- Carries the three small motors that turn a lens's focus, zoom and iris rings.
- Datum: the rear face of the bracket that holds the rod at one end. The bracket is 12 mm thick.
- Motors: clamps for a 15 mm rod, each 23 mm long, starting at 27, 59 and 91 mm. Each motor's gear runs 4 mm nearer the datum than its clamp.
- Each motor weighs about 0.22 kg, and its gear pushes back with up to 23 N.
- The gear teeth are module 0.8 and must stay in mesh.
- Outdoors, on a moving camera.
- 20 a year.

The last clamp ends 91 + 23 = 114 mm from the datum, so the rod is 114 mm long and nothing sticks out beyond the motors. The clamps fix the outside at 15 mm. What remains to choose is the wall.

I take drawn 6061 tube with a 1 mm wall, sawn to length. With all three motors pushing at once the rod bends most at the bracket: 23 N × (11 + 43 + 75) mm = 3 N m, or 21 MPa.

This bending moves the far gear by 0.04 mm when its motor pushes alone, and by 0.06 mm when all three do. That is little against teeth of module 0.8. A solid rod would bend less than half as much, but would weigh 54 g instead of 14 g, and this weight rides on the balanced camera.

The part in CadQuery (millimetres):

```python
"""Motor rod."""

import cadquery as cq

ROD_D = 15
ROD_BORE = 13
MOTOR_ROD_L = 114

result = cq.Workplane("XY").circle(ROD_D / 2).circle(ROD_BORE / 2).extrude(MOTOR_ROD_L)
```
